A bundle of leads hangs in a free loop behind the robot's column. Its moving end must travel with the carriage, which runs up the column's front. Design the piece that reaches round and holds it.

Measure sideways from the column's centre, and backward from the middle of the carriage plate's thickness. The plate is 19.5 mm thick. Its top edge has three M8 threads at 71, 107 and 143 mm. The column's side is at 150 mm, and lifting channels on it stand out to 187. The bundle has to hang at 260 mm sideways and 461 mm back. There it passes a bought clamp, 96 x 44 mm, with two M5 screws 84 mm apart and a 66 x 34 mm window under it.

Allow 100 N of cable. A few millimetres of sag do no harm. 60 a year.

The clamp lies flat and the threads point up, so one flat plate can join them without a bend or a weld. It is 10 mm S235, laser-cut, drilled, tapped and painted.

The plate is an L with limbs 64 mm wide. The first lies on the carriage plate's edge and runs outward. The second runs back past the column, its inner side at 228 mm, which leaves 41 mm to the lifting channels. The end widens to 104 x 52 mm for the clamp, with the window cut through it and M5 threads straight in the plate.

With 100 N at the end the long limb sees about 43 MPa (46 N m on 64 x 10 mm). It sags about 3 mm, and the twist of the short limb adds 1 to 2. The three M8 screws share a pull of about 4.7 kN, because the plate tips over an edge only 10 mm behind them. Outer corners are rounded by 10 mm.

The part in build123d (millimetres):

```python
"""Cable arm."""

from collections import namedtuple
from build123d import *

def row_of(pitch, count, middle=0):
    return [middle + pitch * (k - (count - 1) / 2) for k in range(count)]


CLEAR = {4: 4.5, 5: 5.5, 6: 6.6, 8: 9, 10: 11, 12: 13.5, 16: 17.5}  # ISO 273 clearance holes
GRIND = 0.5  # comes off a seating face
SEAT_PLATE = 20 - GRIND
COLUMN = 300
FACE = COLUMN / 2
COVER_T = 4
ENTRY_REACH = 90
Rail = namedtuple("Rail", "w h waist pitch screw sink_d sink high gap block_w body_w flange steel_l length along across thread deep")
RAIL_30 = Rail(28, 26, 20.5, 80, 8, 14, 12, 42, 6, 90, 58, 16, 70, 97.4, 52, 72, 10, 14)  # profile rail 30, flanged block
SEAT_T = 16 - GRIND
SEAT_FACE = FACE + SEAT_T
BLOCK_FACE = SEAT_FACE + RAIL_30.high
LOOP_R = 130
CABLE_ARM_W, CABLE_ARM_T, CABLE_ARM_X = 64, 10, row_of(36, 3, 107)  # holds the loop's moving end
CLAMP_PLATE = (104, 52)
CLAMP_CUT = (66, 34, 3)
CLAMP_SCREWS = [(x, 0) for x in row_of(84, 2)]


def on(place, points, z=0):
    return [place * Pos(x, y, z) for x, y in points]


def holes(points, d, face=Location(), depth=None):
    with Locations(*on(face, points)):
        Hole(d / 2, depth)


def outline(points, corner=0, rounded=None):
    with BuildSketch() as shape:
        Polygon(*points, align=None)
        if corner:
            fillet([v for v in shape.vertices() if rounded is None or rounded(v)], corner)
    return shape.sketch


CABLE_ARM_SCREWS, CABLE_ARM_Y, LOOP_Y = [(x, 0) for x in CABLE_ARM_X], BLOCK_FACE + SEAT_PLATE / 2, FACE + COVER_T + ENTRY_REACH
ARM_CLAMP = (2 * LOOP_R, CABLE_ARM_Y + LOOP_Y)

(x, y), (wide, deep), half, edge = ARM_CLAMP, CLAMP_PLATE, CABLE_ARM_W / 2, SEAT_PLATE / 2
root, front = CABLE_ARM_X[0] - SEAT_PLATE, edge - CABLE_ARM_W
head = [(half, -deep), (wide / 2, -deep / 2), (wide / 2, deep / 2)]
with BuildPart() as arm:
    with BuildSketch():
        add(outline([(root, edge), (root, front), (x + half - CABLE_ARM_W, front), (x + half, edge), *[(x + a, y + b) for a, b in head],
                     *[(x - a, y + b) for a, b in head[::-1]], (x - half, edge)], CABLE_ARM_T))
        with Locations(ARM_CLAMP):
            RectangleRounded(*CLAMP_CUT, mode=Mode.SUBTRACT)
    extrude(amount=CABLE_ARM_T)
    holes(CABLE_ARM_SCREWS, CLEAR[8])
    holes(CLAMP_SCREWS, 5, Pos(*ARM_CLAMP))

result = arm.part
```
